Ninety of these sheets, 0.5 mm each, make the stator of a ten-pole servo motor that runs at 125 Hz at its rated 1500 rpm, and at 250 Hz at its top speed of 3000 rpm. At 20,000 motors a year that is 1.8 million sheets.

Measure from the axis. The rotor is 53 across and wants 0.5 of air all round. Twelve coils of 0.45 mm wire each sit on their own tooth, in slots lined with 0.25 film, wound from the bore by a needle 1.3 wide. The stack is shrunk into an aluminium bore of 79.97 to 80.00 and must stay tight up to 100 °C. Four keys in that bore, 4 wide at the tip and down to radius 39, stand at 0, 90, 180 and 270°. The 3 mm cutter that leaves them standing runs at radius 38.8; it clears the bore between them to radius 40.3 and hollows their flanks, so that they are 5.4 wide at radius 40. They must clock the stack and also stop it once its first 7.5 mm has passed. An insulator at each end has eight 1.5 mm pegs at radius 37.4, on the teeth that have no key behind them.

At 1.8 million a year only a stamping die makes sense, and one die should do for every sheet. M400-50A is enough at 125 Hz. At 250 Hz the same flux costs two to four times the loss, so the torque that the motor can hold for long must come down toward top speed.

The bore is 54. Each tooth is 6.5 wide and spreads to a shoe of 11.8, which leaves openings of 2.2, or 1.9 once lined, for the 1.3 needle. A closed ring keeps the bore round without joints. Behind the slots the rim is 3.1 at its thinnest; it carries half a tooth's flux, for which 3.25 would match the tooth, so it runs slightly fuller than the teeth.

The outside is 80.1, held to -0.01/+0.085 as the die wears, so the fit is at least 0.09 tight. Heating by 80 K takes 0.074 of that.

Four notches, 4.2 wide at their narrowest and down to radius 38.8, take the keys. They flare to 6 at the rim, which keeps them 0.1 clear of the keys' flanks. They lie behind teeth, where the rim has metal to spare. Turn the middle sheets by one tooth, and the same sheet becomes the stop. Eight 1.8 holes take the pegs.

The model, in CadQuery:

```python
"""Stator lamination."""

from math import asin, cos, degrees, hypot, radians, sin
import cadquery as cq

SHEET = 0.5
STATOR_D, STATOR_BORE, SHRINK = 80, 54, 0.1
STATOR_KEYS = 4
STATOR_KEY_W = 4
STATOR_KEY_PLAY = 0.1
KEY_RELIEF_R = 40.3
KEY_CUTTER = 3
TEETH, TOOTH_W, SHOE_W, SHOE_BACK, SLOT_BACK = 12, 6.5, 11.8, 28.1, 36
SHOE_CORNER, SLOT_CORNER, SLOT_BEND = 0.3, 0.6, 8
PEG_R = 37.4
PEG_HOLE_D = 1.8


def polar(r, angle):
    return r * cos(radians(angle)), r * sin(radians(angle))


def turn(point, angle):
    c, s = polar(1, angle)
    return point[0] * c - point[1] * s, point[0] * s + point[1] * c


TOOTH_ANGLES = [k * 360 / TEETH for k in range(TEETH)]


def outline(points):
    """A polygon, one sheet thick; a third number rounds that corner."""
    body = cq.Workplane("XY").polyline([p[:2] for p in points]).close().extrude(SHEET)
    for x, y, radius in (p for p in points if len(p) == 3):
        body = body.edges(cq.selectors.NearestToPointSelector((x, y, SHEET / 2))).fillet(radius)
    return body


KEY_PATH_R = KEY_RELIEF_R - KEY_CUTTER / 2
KEY_PATH_START = degrees(asin((STATOR_KEY_W + KEY_CUTTER) / 2 / KEY_PATH_R))
KEY_PATHS = [(360 / STATOR_KEYS * k + KEY_PATH_START, 360 / STATOR_KEYS * (k + 1) - KEY_PATH_START) for k in range(STATOR_KEYS)]


def between_keys(play=0.0):
    """The arcs that lie between the frame's keys."""
    r = KEY_CUTTER / 2 - play
    inner, outer = KEY_PATH_R - r, KEY_PATH_R + r
    arcs = cq.Workplane("XY")
    for start, end in KEY_PATHS:
        middle = (start + end) / 2
        arcs = (
            arcs.moveTo(*polar(outer, start))
            .threePointArc(polar(outer, middle), polar(outer, end))
            .threePointArc(turn((KEY_PATH_R, r), end), polar(inner, end))
            .threePointArc(polar(inner, middle), polar(inner, start))
            .threePointArc(turn((KEY_PATH_R, -r), start), polar(outer, start))
            .close()
        )
    return arcs.extrude(SHEET)


HALF_PITCH = 180 / TEETH
PEG_HOLES = [polar(PEG_R, a) for a in TOOTH_ANGLES if a % (360 / STATOR_KEYS)]  # the other teeth have a notch behind them


def slot_wall(mouth=STATOR_BORE / 2 - 2):
    """The rounded corners of a slot that lies on +Y, from one side of its mouth round to the other."""
    shoe, tooth = -SHOE_W / 2, -TOOTH_W / 2
    corners = [(shoe, mouth), (shoe, SHOE_BACK, SHOE_CORNER), (tooth, SHOE_BACK, SLOT_CORNER), (tooth, SLOT_BACK, SLOT_CORNER)]
    half = [(*turn(p, -HALF_PITCH), *p[2:]) for p in corners]
    return [*half, (0, SLOT_BACK / cos(radians(HALF_PITCH)), SLOT_BEND), *[(-p[0], *p[1:]) for p in half[::-1]]]


def stator_rim():
    return (
        cq.Workplane("XY")
        .circle(KEY_PATH_R)
        .extrude(SHEET)
        .union(between_keys(STATOR_KEY_PLAY))
        .intersect(cq.Workplane("XY").circle((STATOR_D + SHRINK) / 2).extrude(SHEET))
        .edges("|Z")
        .filter(lambda e: abs(hypot(e.Center().x, e.Center().y) - KEY_PATH_R) < 0.01 and abs(e.Center().x * e.Center().y) > 1)
        .fillet(0.3)
    )


part = stator_rim().cut(cq.Workplane("XY").circle(STATOR_BORE / 2).extrude(SHEET))

slot = outline(slot_wall())
for angle in TOOTH_ANGLES:
    part = part.cut(slot.rotate((0, 0, 0), (0, 0, 1), angle + HALF_PITCH))

part = part.cut(cq.Workplane("XY").pushPoints(PEG_HOLES).circle(PEG_HOLE_D / 2).extrude(SHEET))

result = part
```
